Across each end of a six-legged robot's body a beam ties the two outer hips together and carries the cradle under the body. Measured from the middle of the beam's fold, at the sharp corner where its two outer faces would meet, two hip blocks of 25 x 32 mm section meet its upright inner face at x = ±187, centred 6 mm lower, and four 20 mm square tube sockets stand against the same face at x = ±62 and ±155, lapping its lowest 10 mm; on the rear beam a 36 mm wide bracket stands against the middle of the outer face. All are aluminium and are welded on. One leg can bend the beam with up to 70 Nm in the upright plane if the rest of the frame gives no help. Two are needed a year, for dry indoor use.

I want a light section with a flat face to weld to, so I fold 3 mm 5052-H32 sheet, which bends and welds well. The upright face is 23 mm high, and above the fold a 26 mm flange leans inwards, 30° from level. The inner bend radius is 3 mm.

Eighteen 13 mm holes at 18.3 mm pitch run along the flange. Through one of them the section modulus is about 540 mm³, so 70 Nm gives 130 MPa, under the sheet's yield of 160, but only while the frame keeps the hip blocks from turning in plan. The section is lopsided: left free, the beam would also bow sideways, and its lower edge would bear about 245 MPa. So it can't take the 70 Nm alone; the body's side rails must hold the blocks straight, with about 38 Nm at each end. Beside the welds the sheet softens to about 90 MPa, so there the beam also relies on the rest of the frame to take part of the moment. The beam is 394 mm long at the fold and 378 at its lower edge, spreading upwards as the leaning blocks do. The laser cuts the outline, the holes are drilled after folding, and the edges are brushed to a 0.3 mm break.

The part in CadQuery (millimetres):

```python
"""End beam."""

import math
import cadquery as cq

SLOPE = 30
BEAM_T = 3
BEAM_BEND = 3
BEAM_FACE, BEAM_TOP = 23, 26
BEAM_BREAK = 0.3  # of its cut edges and its holes' mouths
BEAM_HALF = (189, 197, 186)  # at the lower edge, the fold and the upper edge
BEAM_HOLES, BEAM_HOLE_D, BEAM_PITCH, BEAM_HOLE_AT = 18, 13, 18.3, 14


def sin(a):
    return math.sin(math.radians(a))


def cos(a):
    return math.cos(math.radians(a))


def tan(a):
    return math.tan(math.radians(a))


BEAM_SET = (BEAM_BEND + BEAM_T) * tan((90 - SLOPE) / 2)  # from the fold to where the bend starts
BEAM_SLOPE = cq.Plane(origin=(0, 0, 0), xDir=(1, 0, 0), normal=(0, -sin(SLOPE), cos(SLOPE)))
BEAM_HOLE_ROW = [((n - (BEAM_HOLES - 1) / 2) * BEAM_PITCH, BEAM_HOLE_AT) for n in range(BEAM_HOLES)]

low, fold, high = BEAM_HALF
face = (
    cq.Workplane("XZ")
    .polyline([(-low, -BEAM_FACE), (low, -BEAM_FACE), (fold, -BEAM_SET), (-fold, -BEAM_SET)])
    .close()
    .extrude(-BEAM_T)
)
bend = (
    cq.Workplane("XY", origin=(0, 0, -BEAM_SET))
    .rect(2 * fold, BEAM_T, centered=(True, False))
    .revolve(90 - SLOPE, (0, BEAM_T + BEAM_BEND), (-1, BEAM_T + BEAM_BEND))
)
top = (
    cq.Workplane(BEAM_SLOPE)
    .polyline([(-fold, BEAM_SET), (fold, BEAM_SET), (high, BEAM_TOP), (-high, BEAM_TOP)])
    .close()
    .pushPoints(BEAM_HOLE_ROW)
    .circle(BEAM_HOLE_D / 2)
    .extrude(-BEAM_T)
)
beam = (
    face.union(bend)
    .union(top)
    .edges()
    .filter(lambda e: round(e.Length(), 2) not in (BEAM_T, 2 * fold))
    .chamfer(BEAM_BREAK)
)

result = beam
```
